This part joins a robot's tool flange to four 12 mm posts that carry a vacuum gripper of about 5 kg below it. The flange is 50 mm across, with a 25 mm bore 6 mm deep, six M6 threads 11 mm deep on a 40 mm circle, and a 6 mm dowel hole 7 mm deep on that circle, midway between two threads; from its centre, the posts stand 24 mm to either side along the dowel's direction and 37 mm across it, each with an M6 thread 15 mm deep in its top. The wrist's nose, 79 mm in radius about an axis 85 mm above the flange face, must stay clear as the tool tilts, and stops load the joint with about 25 Nm. Plan for 1,200 a year.

The posts stand wider than the flange, so a plate has to spread the load, and the wrist must swing past it. A 54 mm hub therefore sets the plate 8 mm below the flange. Its top is then 93 mm from the tilt axis, 14 mm clear of the nose.

The plate is 64 × 90 × 14 mm. Post screws go in from above, with heads sunk just below the surface. Flange screws come from below: 15 mm of metal under their heads lets an M6×25 engage 10 mm.

A 24.96 mm spigot, 4 mm high, centres the part, and a dowel fixes its angle. At 25 Nm, each post on the 48 mm spacing sees only 25 / (2 × 0.048) = 260 N.

That is light work for 6061-T6, and low mass spares the wrist. The adapter is milled from sawn flat bar: 1,200 a year of so plain a shape don't repay a casting pattern. It is anodised against wear.

The model, in CadQuery:

```python
"""Tool adapter."""

import math
import cadquery as cq

CLEARANCE = {3: 3.4, 4: 4.5, 5: 5.5, 6: 6.6, 8: 9, 10: 11, 12: 13.5, 16: 18}
DRILL_POINT = 140

TOOL_DOWEL = (0, 20)
ADAPTER = 22
ADAPTER_HUB = 8
ADAPTER_SEAT = -15
ADAPTER_SIZE = (64, 90)

# plate, hub and flange spigot
adapter = (
    cq.Workplane("XY", origin=(0, 0, -ADAPTER))
    .rect(*ADAPTER_SIZE)
    .extrude(ADAPTER - ADAPTER_HUB)
    .union(cq.Workplane("XY", origin=(0, 0, -ADAPTER_HUB)).circle(54 / 2).extrude(ADAPTER_HUB))
    .union(cq.Workplane("XY").circle(24.96 / 2).extrude(4))
)

# post screw seats and holes
adapter = (
    adapter.copyWorkplane(cq.Workplane("XY", origin=(0, 0, -ADAPTER_HUB)))
    .rarray(48, 74, 2, 2)
    .cboreHole(CLEARANCE[6], 11, -ADAPTER_HUB - ADAPTER_SEAT)
)

# flange screw seats and holes, from below
adapter = (
    adapter.faces("<Z")
    .workplane(origin=(0, 0, -ADAPTER))
    .polarArray(40 / 2, 30, 360, 6)
    .cboreHole(CLEARANCE[6], 11, ADAPTER + ADAPTER_SEAT)
)

# dowel hole: reamed 6 x 10, with the drilled core below
core = 2.9
dowel_hole = (
    cq.Workplane("XZ", origin=(TOOL_DOWEL[1], TOOL_DOWEL[0], 0))
    .polyline([
        (0, 0),
        (3, 0),
        (3, -10),
        (core, -10),
        (core, -11),
        (0, -11 - core / math.tan(math.radians(DRILL_POINT / 2))),
    ])
    .close()
    .revolve(360, (0, 0), (0, 1))
)

result = adapter.cut(dowel_hole)
```
